Close the back of a servo motor over its encoder board. Datum: the rear shield's joint face, z = 0, with z rearward; y is up. Angles are as seen from the motor's shaft end, anticlockwise from the right.

- Shield: a 65.92 mm spigot, 3 mm long, with an O-ring, to seal in the cover. Four M3 threads on an 82 mm circle, at 60 degrees and every 90.
- Four M4 bolt heads, 7 mm across, stand 4.9 mm out of the shield on the same circle, at 30 degrees and every 90. They must stay reachable.
- A driver for 8.5 mm heads passes at each corner, on a 90 mm circle.
- Board: 56 mm across; its leads loop back to z = 13.6.
- Leads leave upward through a 14 x 7 mm grommet at z = 8.5. A cable outlet sits on a flat there, 40 mm above the axis, with M2.5 screws at x = ±12.5, z = 3 and 13.5.
- Room: the motor's 80 mm square, up to z = 20.

Warm inside, damp outside. 300 a year.

The cover is a cup with thick walls, because the flat on top has to hold threads. It is bored and milled on a stub of 6061 bar, then painted outside, with the bore, joint face and threads masked: the spigot has only 0.04 mm of room all round, which a coat of paint would fill. A casting would need the same bore and holes machined, plus a pattern.

The bore is 66 mm, which fits the spigot and squeezes its O-ring. The cup is 18 mm long with a 2.5 mm end wall, so the inside reaches z = 15.5 and clears the loops of the leads.

Outside it follows the motor's 80 mm square, with a groove down each corner for the driver. Beside each groove the ribs are cut back over the full length at the M4 heads, so the motor's bolts can be reached with the cover on. At the M3 screws they are cut only 8 mm deep from the rear. That leaves 10 mm under each head, and an M3 x 16 screw is long enough.

The top has the slot for the grommet and four blind M2.5 threads, 5.5 mm deep, which don't break into the sealed bore.

The model, in build123d:

```python
"""Rear cover. Here z = 0 is its rear face and z runs forward, so the joint face is at z = 18; y is up."""

import math
from typing import NamedTuple
from build123d import *

class Round(NamedTuple):
    """A turned shape. A step is (diameter, to z), or (diameter, to z, end diameter) for a cone; the first starts at z = 0."""
    outside: list
    inside: list = []       # diameter 0 where the piece is solid
    grooves: list = []      # (root diameter, from z, to z), in the outside
    recesses: list = []     # (root diameter, from z, to z), in the bore
    edge: float = 0.5       # lead-in chamfer on every sharp edge

    @property
    def length(self):
        return self.outside[-1][1]


PITCH = {2.5: 0.45, 3: 0.5, 4: 0.7, 5: 0.8, 6: 1, 8: 1.25, 12: 1.75}
CLEAR = {2.5: 2.9, 3: 3.4, 4: 4.5, 5: 5.5, 6: 6.6}
TAP_RUN_OUT = 2                                     # pitches of drilled hole under a blind thread
WHEEL_D = 254
FRAME = 80
RIB_AT = 25
RIB_ROUND = 1.5
CORNER_ROUND = 10
BLANK_D = 96
TIE_PCD = 82
TIE_ANGLE = 30
COVER_SCREW_ANGLE = 60
HEAD_NOTCH = 9
COVER_AT = -255
REAR_SHIELD_AT = -237
COVER_BORE = 66
COVER_WALL = 2.5
COVER_SCREW_SINK = 8
SIGNAL_AT = -254.5
SIGNAL_SCREW = (12.5, 4, 14.5)
SIGNAL_SLOT_AT = -245.5
SIGNAL_TAP = 5.5
LEAD_SLOT = (14, 7)
COVER = Round([(BLANK_D, REAR_SHIELD_AT - COVER_AT)], [(0, COVER_WALL), (COVER_BORE, REAR_SHIELD_AT - COVER_AT)])


def contour(steps, edge, bore=False):
    """The (radius, z) corners of an outside or a bore, with its sharp edges broken."""
    corners, z = [], 0
    for d, to, *end in steps:
        corners += [p for p in ((d / 2, z), ((end[0] if end else d) / 2, to)) if p not in corners[-1:]]
        z = to
    far = 1000 if bore else 0
    path, points = [(far, 0), *corners, (far, z)], []
    for a, b, c in zip(path, path[1:], path[2:]):
        u, v = Vector(*b) - Vector(*a), Vector(*c) - Vector(*b)
        turn = u.normalized().cross(v.normalized()).Z * (-1 if bore else 1)
        size = min(edge, u.length / 2, v.length / 2)
        if turn > 0.99 and b[0] > 0 and size > 0.1:
            points += [tuple(Vector(*b) - u.normalized() * size)[:2], tuple(Vector(*b) + v.normalized() * size)[:2]]
        else:
            points.append(b)
    return points


def section(shape):
    """The half section of a turned shape, to be revolved about Z."""
    with BuildSketch(Plane.XZ) as half:
        Polygon((0, 0), *contour(shape.outside, shape.edge), (0, shape.length), align=None)
        if shape.inside:
            Polygon((-1, 0), *contour(shape.inside, shape.edge, bore=True), (-1, shape.length), align=None, mode=Mode.SUBTRACT)
        for d, start, end in shape.grooves:
            with Locations((d / 2, start)):
                Rectangle(WHEEL_D, end - start, align=Align.MIN, mode=Mode.SUBTRACT)
        for d, start, end in shape.recesses:
            with Locations((0, start)):
                Rectangle(d / 2, end - start, align=Align.MIN, mode=Mode.SUBTRACT)
    return half.sketch


def polar(radius, angle):
    return radius * math.cos(math.radians(angle)), radius * math.sin(math.radians(angle))


def bolt_circle(pcd, count, start=0):
    return [polar(pcd / 2, start + 360 * k / count) for k in range(count)]


def blind_thread(size, depth):
    """The room of a blind tapped hole, with its mouth at the origin."""
    core, bottom = (size - PITCH[size]) / 2, depth + TAP_RUN_OUT * PITCH[size]
    with BuildPart() as hole:
        with BuildSketch(Plane.XZ):
            Polygon((0, 0), (0, -bottom - core * math.tan(math.radians(20))), (core, -bottom), (core, -depth), (size / 2, -depth), (size / 2, 0), align=None)
        revolve(axis=Axis.Z)
    return hole.part


def motor_outline():
    """The square of the motor with a groove in each corner, through which the flange screws are reached."""
    with BuildSketch() as outline:
        Rectangle(FRAME, 2 * RIB_AT)
        Rectangle(2 * RIB_AT, FRAME)
        fillet([v for v in outline.vertices() if abs(abs(v.X) - abs(v.Y)) < 0.01], CORNER_ROUND)
        fillet([v for v in outline.vertices() if max(abs(v.X), abs(v.Y)) > FRAME / 2 - 0.01], RIB_ROUND)
    return outline.sketch


def cover_outline(*patterns):
    """The motor's outline, with its ribs cut back for the screw heads of each pattern."""
    with BuildSketch() as outline:
        add(motor_outline())
        with PolarLocations(0, 4), Locations([(x - HEAD_NOTCH / 2, y - HEAD_NOTCH / 2) for (x, y), *_ in patterns]):
            RectangleRounded(FRAME / 4, FRAME / 4, HEAD_NOTCH / 2, align=Align.MIN, mode=Mode.SUBTRACT)
    return outline.sketch


TIE_BOLTS, COVER_BOLTS = bolt_circle(TIE_PCD, 4, TIE_ANGLE), bolt_circle(TIE_PCD, 4, COVER_SCREW_ANGLE)
SIGNAL_BOLTS = [(side * SIGNAL_SCREW[0], z) for side in (-1, 1) for z in SIGNAL_SCREW[1:]]
UPWARD = Rot(-90, 0, 0)                                                                         # turns Z onto Y

with BuildPart() as cover:
    revolve(section(COVER), Axis.Z)
    extrude(cover_outline(TIE_BOLTS), COVER.length, mode=Mode.INTERSECT)
    with BuildSketch():
        Circle(FRAME)
        add(cover_outline(TIE_BOLTS, COVER_BOLTS), mode=Mode.SUBTRACT)
    extrude(amount=COVER_SCREW_SINK, mode=Mode.SUBTRACT)
    with Locations(COVER_BOLTS):
        Hole(CLEAR[3] / 2)
    with BuildSketch(Plane.XZ):
        with Locations((0, SIGNAL_SLOT_AT - COVER_AT)):
            SlotOverall(*LEAD_SLOT)
    extrude(amount=-FRAME, mode=Mode.SUBTRACT)
    with Locations([Pos(x, FRAME / 2, SIGNAL_AT + z - COVER_AT) * UPWARD for x, z in SIGNAL_BOLTS]):
        add(blind_thread(2.5, SIGNAL_TAP), mode=Mode.SUBTRACT)

result = cover.part
```
